Under the wooden block of a small sprung toy rover sits a frame that guides the wheel carrier and stops its travel. Datum: the wood's underside, midway between the axles; x forward, z up.

- Wood: 2.2 mm countersunk screws at x 14.5 and -10.5; a locating hole 5.1 × 1.5 deep at x 14.5.
- Carrier: two 4.35 mm guide holes at y ±6.3, z -12.7 to -10. A central pin, 4.8 tapering to 4.6 mm, rises from z -10 through the wood's face.
- A spring of 6.4 mm outside diameter round the pin ends at z -1.5.
- Axle tubes, 3.8 mm, at x ±9, z -11.5, y 6 to 11.8 each side, must stop after rising 2.5 mm.
- Skid plate: floor top at z -12.7, held by M2 screws at y ±6.3. Its end tongues reach z -6.9: the front one 8.5 wide, ending at x 18.25; the rear one 16 wide, ending at x -16.05.
- Wheels start at y ±12.
- Load: 100 N downward, and a 0.91 m drop. Yearly need: 20,000.

Guides, stops, spring seat and screw seats all belong in one piece, and 20,000 a year pays for a die, so it is a zinc die casting. It is a thin tub, open toward the wood, with 1.3 mm walls and a 1.2 mm floor, which saves weight.

Two 4 mm posts run down through the carrier's guide holes and end level with the skid plate's floor. They are tapped M2, so the posts both guide the carrier and seat the plate. The spring stands in a 7.2 mm pocket. A 4.9 mm hole in the pocket's ceiling guides the pin well above the posts' guides, which keeps the body from rocking.

Notches 0.4 mm deep in the side walls catch the axle tubes after 2.5 mm, so overload goes past the spring. A well 0.9 mm deep takes the tongues. It narrows to 9 mm at the front, so the plate can't be fitted backwards. A 4.8 mm spigot finds the wood.

CAD program (build123d, mm):

```python
"""Upper chassis. A thin tub, open toward the wood, with the spring's pocket, the guide over it and the two guide posts.

The origin is on the tub's underside, midway between the axles and 7.5 below the wood's underside; x is forward, z up.
DECK_TOP and the names that end in _Z are heights above the ground.
"""

from math import cos, radians, tan
from build123d import *

WHEEL_D = 16
WHEELBASE = 18
AXLE_Z = WHEEL_D / 2
AXLE_XS = (WHEELBASE / 2, -WHEELBASE / 2)
TRAVEL = 2.5  # of the suspension; pressed right down, the wood stays 1 above the tyres
DRAFT = 1
BODY_Z = 19.5
BODY_SCREW_XS = (14.5, -10.5)
UPPER_Z = 12
UPPER_H = BODY_Z - UPPER_Z
CHASSIS_W = 19
UPPER_FRONT, UPPER_REAR = 22, -17.5  # at the underside
END_ANGLE = 23.5
RIM_LAND = 0.7
CAST_WALL = 1.3
CAST_R = 0.5
CORNER_R = 0.7
WELL_FRONT, WELL_REAR, WELL_DEPTH = 18.5, -16.3, 0.9
BAY_X, BAY_W = 13, 9  # the well is narrow at the front, where only the narrow tongue enters
NOTCH_W = 4.4  # over each axle tube
PIN_HOLE_D = 4.9  # the upper guide, over the spring
POST_D, POST_Y = 4, 6.3
POST_THREAD, POST_TAP_DRILL, POST_THREAD_DEPTH = 2, 1.6, 5.6  # M2
SCREW_WELL_D, SCREW_HOLE_D, SCREW_HEAD_D, SCREW_WEB = 5, 2.4, 4.4, 1.7
SPIGOT_D, SPIGOT_H = 4.8, 1
FLOOR_Z = 6.8
FLOOR_T = 1.2
DECK_T = 2.7
DECK_TOP = FLOOR_Z + DECK_T
TUBE_D = 3.8
SPRING_FITTED = 8.5
SPRING_POCKET_D = 7.2
LEAD_IN = 0.3
BASE = (Align.CENTER, Align.CENTER, Align.MIN)


def rise(length, angle):
    return length * tan(radians(angle))


def near(shapes, *points):
    """Of some vertices or edges, the one nearest to each point."""
    return [shapes.sort_by_distance(p)[0] for p in points]


tapped = True

floor_top = WELL_DEPTH + FLOOR_T
flare = rise(UPPER_H - RIM_LAND, END_ANGLE)
end_wall = CAST_WALL / cos(radians(END_ANGLE))
pocket_top = DECK_TOP + SPRING_FITTED - UPPER_Z
post_tip = FLOOR_Z - UPPER_Z
screws = [(x, 0) for x in BODY_SCREW_XS]
posts = [(0, POST_Y), (0, -POST_Y)]

with BuildPart() as room:
    with BuildSketch(Plane.XZ):
        front, rear = UPPER_FRONT - end_wall, UPPER_REAR + end_wall
        low, high = rise(floor_top, END_ANGLE), rise(UPPER_H, END_ANGLE)
        Polygon((rear - low, floor_top), (front + low, floor_top), (front + high, UPPER_H), (rear - high, UPPER_H), align=None)
    extrude(amount=CHASSIS_W, both=True)
    with BuildSketch(Plane.YZ):
        Trapezoid(CHASSIS_W - 2 * CAST_WALL + 2 * rise(UPPER_H, DRAFT), UPPER_H, 90 + 3 * DRAFT, align=(Align.CENTER, Align.MIN))
    extrude(amount=2 * UPPER_FRONT, both=True, mode=Mode.INTERSECT)
    fillet(room.edges().group_by(Axis.Z)[1], CORNER_R)
    # Towers over the screws and the spring
    with BuildSketch(Plane.XY.offset(floor_top)):
        with Locations(*screws):
            Circle(SCREW_WELL_D / 2 + CAST_WALL)
    extrude(amount=UPPER_H - floor_top, taper=3 * DRAFT, mode=Mode.SUBTRACT)
    with BuildSketch(Plane.XY.offset(floor_top)):
        Circle(SPRING_POCKET_D / 2 + CAST_WALL)
    extrude(amount=UPPER_H - floor_top, taper=3 * DRAFT, mode=Mode.SUBTRACT)
    fillet(room.faces().sort_by(Axis.Z)[0].edges(), CAST_R)

with BuildPart() as chassis:
    with BuildSketch(Plane.XZ):
        front, rear = UPPER_FRONT + flare, UPPER_REAR - flare
        Polygon((UPPER_REAR, 0), (UPPER_FRONT, 0), (front, UPPER_H - RIM_LAND), (front + rise(RIM_LAND, 4 * DRAFT), UPPER_H), (rear - rise(RIM_LAND, 4 * DRAFT), UPPER_H), (rear, UPPER_H - RIM_LAND), align=None)
    extrude(amount=CHASSIS_W, both=True)
    with BuildSketch(Plane.YZ):
        Trapezoid(CHASSIS_W + 2 * rise(UPPER_H, DRAFT), UPPER_H, 90 + DRAFT, align=(Align.CENTER, Align.MIN))
    extrude(amount=2 * UPPER_FRONT, both=True, mode=Mode.INTERSECT)
    fillet(chassis.edges().filter_by(lambda e: e.bounding_box().size.Z > 0.1), CORNER_R)
    fillet(chassis.edges().group_by(Axis.Z)[0], LEAD_IN)
    add(room.part, mode=Mode.SUBTRACT)
    # The well with its bay, and the notches that the axle tubes rise into, which are the bump stop
    for front, width in ((BAY_X, CHASSIS_W - 2 * CAST_WALL), (WELL_FRONT, BAY_W)):
        with BuildSketch():
            with Locations(((front + WELL_REAR) / 2, 0)):
                RectangleRounded(front - WELL_REAR, width, CAST_R)
        extrude(amount=WELL_DEPTH, taper=5 * DRAFT, mode=Mode.SUBTRACT)
    with BuildSketch(Plane.XZ):
        with Locations(*[(x, 0) for x in AXLE_XS]):
            Trapezoid(NOTCH_W, AXLE_Z + TUBE_D / 2 + TRAVEL - UPPER_Z, 45, align=(Align.CENTER, Align.MIN))
    extrude(amount=CHASSIS_W, both=True, mode=Mode.SUBTRACT)
    # Guide posts
    with BuildSketch(Plane.XY.offset(post_tip)):
        with Locations(*posts):
            Circle(POST_D / 2)
    extrude(amount=WELL_DEPTH - post_tip, taper=-DRAFT)
    chamfer(chassis.edges().group_by(Axis.Z)[0], LEAD_IN)
    # Spring pocket, and the guide in its ceiling
    with BuildSketch(Plane.XY.offset(WELL_DEPTH)):
        Circle(SPRING_POCKET_D / 2 + rise(pocket_top - WELL_DEPTH, 3 * DRAFT))
    extrude(amount=pocket_top - WELL_DEPTH, taper=3 * DRAFT, mode=Mode.SUBTRACT)
    fillet(near(chassis.edges().filter_by(GeomType.CIRCLE), (0, 0, pocket_top)), LEAD_IN)
    with BuildSketch(Plane.XY.offset(UPPER_H)):
        Circle(PIN_HOLE_D / 2)
    extrude(amount=pocket_top - UPPER_H, taper=-3 * DRAFT, mode=Mode.SUBTRACT)
    # The spigot that finds the body, and the sunk seats of the wood screws
    with BuildSketch(Plane.XY.offset(UPPER_H)):
        with Locations(screws[0]):
            Circle(SPIGOT_D / 2)
    extrude(amount=SPIGOT_H, taper=10 * DRAFT)
    for x in BODY_SCREW_XS:
        seat = UPPER_H - SCREW_WEB
        cone = (SCREW_HEAD_D - SCREW_HOLE_D) / 2
        with BuildSketch(Plane.XZ.shift_origin((x, 0, 0))) as well:
            Polygon((0, 0), (SCREW_WELL_D / 2 + rise(seat, 3 * DRAFT), 0), (SCREW_WELL_D / 2, seat), (SCREW_HEAD_D / 2, seat), (SCREW_HOLE_D / 2, seat + cone), (SCREW_HOLE_D / 2, UPPER_H + SPIGOT_H), (0, UPPER_H + SPIGOT_H), align=None)
        revolve(well.sketch, Axis((x, 0, 0), (0, 0, 1)), mode=Mode.SUBTRACT)
    if tapped:
        with Locations(*[(x, y, post_tip) for x, y in posts]):
            Cylinder(POST_TAP_DRILL / 2, floor_top - post_tip + CAST_R, align=BASE, mode=Mode.SUBTRACT)
            Cylinder(POST_THREAD / 2, POST_THREAD_DEPTH, align=BASE, mode=Mode.SUBTRACT)

result = chassis.part
```
